To trim its balance, the user of a lifting grab moves the rotator's mount along a row of holes in the bar below it. Two pins hold the mount. They are pulled and refitted on site, by hand and in gloves.

- The bar has two plates, each 7.9 mm thick, 50 mm apart inside, with 17 mm holes.
- The mount's two cheeks lie between them. They are 3.4 mm thick, measure 47.3 mm over their outside faces, and also have 17 mm holes.
- Grab and load together weigh 463 kg, shared by the two pins.
- A pin must not come out by itself while the load swings and turns.
- Dirt, rain and cement dust are always present.

Plan for 300 pins a year.

Handling matters more here than strength. Each pin carries 463 × 9.81 / 2 = 2.3 kN in double shear, under 10 MPa for a 16 mm shank. The diameter follows from the 17 mm holes, with 1 mm of play so that a dirty pin still slides.

For pulling, the head is 22 mm wide and 8 mm high, with an M8 thread in its end for an eye bolt, which a gloved finger can hook. The thread is 15 mm deep and runs on into the shank, so the eye's 13 mm stud screws fully home.

At the other end a 5 mm cross hole takes a linch pin with a spring ring, which needs no tool. It lies 4.7 mm beyond the 65.9 mm grip over both plates. The shank is 80 mm long and chamfered at its end. The pin is turned from C45, which resists dents from daily handling better than mild steel, and zinc-plated.

CAD program (build123d, mm):

```python
"""Mount pin."""

import math
from collections import namedtuple
from build123d import *

T8 = 7.94
X = Vector(1, 0, 0)
Z = Vector(0, 0, 1)
ON_Z = (Align.CENTER, Align.CENTER, Align.MIN)
LEAD_IN, LEAD_ANGLE = 0.55, 30  # cone at the mouth of a hole that has a lead; this pin has none
BALANCE_GAP = 50
Drilled = namedtuple("Drilled", "at along d depth tap pitch thread ream lead", defaults=(0, 0, 0, 0, None))
REAM_SHORT = 0.6  # a reamer stops this far before the drill's cone
DRILL_SLOPE = 1 / math.tan(math.radians(59))


def tapped(at, along, size, pitch, thread, depth):
    return Drilled(at, along, round(size - pitch, 1), depth, size, pitch, thread)


Pin = namedtuple("Pin", "d grip length head high hole clear point", defaults=((1.5, 1.5),))
MOUNT_PIN_SIZES = Pin(16, BALANCE_GAP + 2 * T8, 80, 22, 8, 5, 4.7)
EYE_SEAT = tapped((0, 0, MOUNT_PIN_SIZES.high), -Z, 8, 1.25, 15, 18)


def cross_hole(pin):
    return Drilled((pin.d / 2, 0, -pin.grip - pin.clear), -X, pin.hole, pin.d + 3)


def toward(at, along):
    """A place whose z axis points along."""
    return Plane(at, z_dir=along).location


def drill(holes):
    """Cuts drilled holes, with the drill's point, and their threads at the major diameter."""
    for h in holes:
        with Locations(toward(h.at, h.along)):
            Cylinder(h.d / 2, h.depth, align=ON_Z, mode=Mode.SUBTRACT)
            with Locations((0, 0, h.depth)):
                Cone(h.d / 2, 0, h.d / 2 * DRILL_SLOPE, align=ON_Z, mode=Mode.SUBTRACT)
            if h.tap:
                Cylinder(h.tap / 2, h.thread, align=ON_Z, mode=Mode.SUBTRACT)
            if h.ream:
                Cylinder(h.ream / 2, h.depth - REAM_SHORT, align=ON_Z, mode=Mode.SUBTRACT)
            if h.lead is not None:
                with Locations((0, 0, h.lead)):
                    Cone(h.ream / 2 + LEAD_IN, h.ream / 2 - LEAD_IN, 2 * LEAD_IN / math.tan(math.radians(LEAD_ANGLE)), align=ON_Z, mode=Mode.SUBTRACT)


def turned(*points):
    """Half section of a turned piece, as (radius, z)."""
    with BuildSketch(Plane.XZ) as half:
        Polygon(*points, align=None)
    return half.sketch


def headed_pin(pin):
    """The head stands on z = 0 and the shank points to -z; the shank's clearance is in its holes."""
    r, head, (taper, point) = pin.d / 2, pin.head / 2, pin.point
    with BuildPart() as body:
        revolve(turned((0, pin.high), (head - 0.8, pin.high), (head, pin.high - 0.8), (head, 0), (r, 0), (r, point - pin.length), (r - taper, -pin.length), (0, -pin.length)))
        drill([cross_hole(pin)])
    return body.part


with BuildPart() as pin:
    add(headed_pin(MOUNT_PIN_SIZES))
    drill([EYE_SEAT])

result = pin.part
```
